The middle of our servo motor's frame is open for design: it grips the stator, joins the two end parts and carries heat away. Take z = 0 at its front end, y up.

End parts meet it at z = 0 and z = 74. Their spigots are 4.5 long, for bores of Ø74 in front and Ø75 at the rear, with O-rings. Each is held by M4 screws at (-21, 36), (-36, -21), (21, -36), (36, 21).

The steel stator is Ø75.1, from z = 19 to 57, with a keyway 3.1 wide and 2 deep at the top. It reacts 7.17 N m, hot or cold.

Stay within 80 mm square. Four M6 screws with Ø10 heads run past outside, on a 90 mm circle at 45°.

On top sits a 30 mm square cable outlet centred at z = 58: M3 screws at x = ±10, z = 59; earth screw M3 at x = -9.3, z = 67; three leads pass at x = 3, z = 66.5.

We need 20,000 a year.

The outside is the same along the whole length, so an extrusion in 6063-T6, sawn to 74 mm, gives it directly. The corners are scooped 14.5 deep with a 9 mm radius, which clears a Ø10 screw head by 0.2.

The stator enters from the rear into a Ø75 bore and stops on a 0.5 mm shoulder where the bore narrows to Ø74. The 0.1 mm interference means a strain of 0.1 / 75, or 92 MPa on average; the thin places, 2.5 at the flats and 2.3 at the scoops, take more, so the fit needs a test.

Heat loosens the fit, since aluminium grows more than steel, so a Ø3 hole at z = 49 takes a dowel into the stator's keyway.

Both bores are cut in one chucking, which keeps the end parts in line. The lead slot, 10 x 5, ends at z = 69, clear of the rear spigot. The surface is anodised, with the fits and the earth seat left bare.

The model, in CadQuery:

```python
"""Housing."""

import cadquery as cq

FRAME = 80
FLANGE_T = 9
TIE_SCREWS = [(-21, 36), (-36, -21), (21, -36), (36, 21)]
LEAD_IN = 0.5
HOUSING_L, FLAT_W, SCOOP_R, EDGE_R = 74, 51, 9, 1
FRONT_BORE, STATOR_BORE = 74, 75
TIE_THREAD = 11
LEAD_SLOT = (10, 5)
LEAD_SLOT_AT = (-3, 8.5)
EARTH_AT = (9.3, 9)
STATOR_PIN_AT = (0, -9)
STATOR_PIN = (3, 4)
STACK_AT = 28
OUTLET_AT = 67
OUTLET_SCREWS = [(-10, 1), (10, 1)]


def housing_bore():
    """From the rear end to the front: the stator's seat, its shoulder, and the flange's seat."""
    shoulder = STACK_AT - FLANGE_T
    return [
        (STATOR_BORE / 2 + LEAD_IN, HOUSING_L),
        (STATOR_BORE / 2, HOUSING_L - 1),
        (STATOR_BORE / 2, shoulder),
        (FRONT_BORE / 2, shoulder),
        (FRONT_BORE / 2, 1),
        (FRONT_BORE / 2 + LEAD_IN, 0),
    ]


def on_housing(place):
    return (-place[0], OUTLET_AT + place[1] - FLANGE_T)  # from the outlet's middle to the housing's x and z


TOP_SCREWS = [on_housing(p) for p in (*OUTLET_SCREWS, EARTH_AT)]

housing = (
    cq.Workplane("XY")
    .rect(FRAME, FLAT_W)
    .extrude(HOUSING_L)
    .union(cq.Workplane("XY").rect(FLAT_W, FRAME).extrude(HOUSING_L))
)
housing = (
    housing.edges("|Z")
    .edges(cq.selectors.BoxSelector((-FLAT_W / 2 - 1, -FLAT_W / 2 - 1, 0), (FLAT_W / 2 + 1, FLAT_W / 2 + 1, HOUSING_L)))
    .fillet(SCOOP_R)
)
housing = housing.edges("|Z and (<X or >X or <Y or >Y)").fillet(EDGE_R)

bore = (
    cq.Workplane("XZ")
    .polyline([(0, HOUSING_L), *housing_bore(), (0, 0)])
    .close()
    .revolve(360, (0, 0, 0), (0, 1, 0))
)
housing = housing.cut(bore)

for z in (0, HOUSING_L):
    ties = cq.Workplane("XY", origin=(0, 0, z)).pushPoints(TIE_SCREWS)
    housing = housing.cut(ties.circle(4 / 2).extrude(TIE_THREAD, both=True))
    ties = cq.Workplane("XY", origin=(0, 0, z)).pushPoints(TIE_SCREWS)
    housing = housing.cut(ties.circle(3.3 / 2).extrude(TIE_THREAD + 5 / 2, both=True))

top_holes = (
    cq.Workplane("XZ", origin=(0, FRAME / 2, 0))
    .pushPoints([on_housing(LEAD_SLOT_AT)])
    .slot2D(*LEAD_SLOT)
    .pushPoints(TOP_SCREWS)
    .circle(3 / 2)
    .pushPoints([on_housing(STATOR_PIN_AT)])
    .circle(STATOR_PIN[0] / 2)
    .extrude(8)
)
housing = housing.cut(top_holes)

result = housing
```
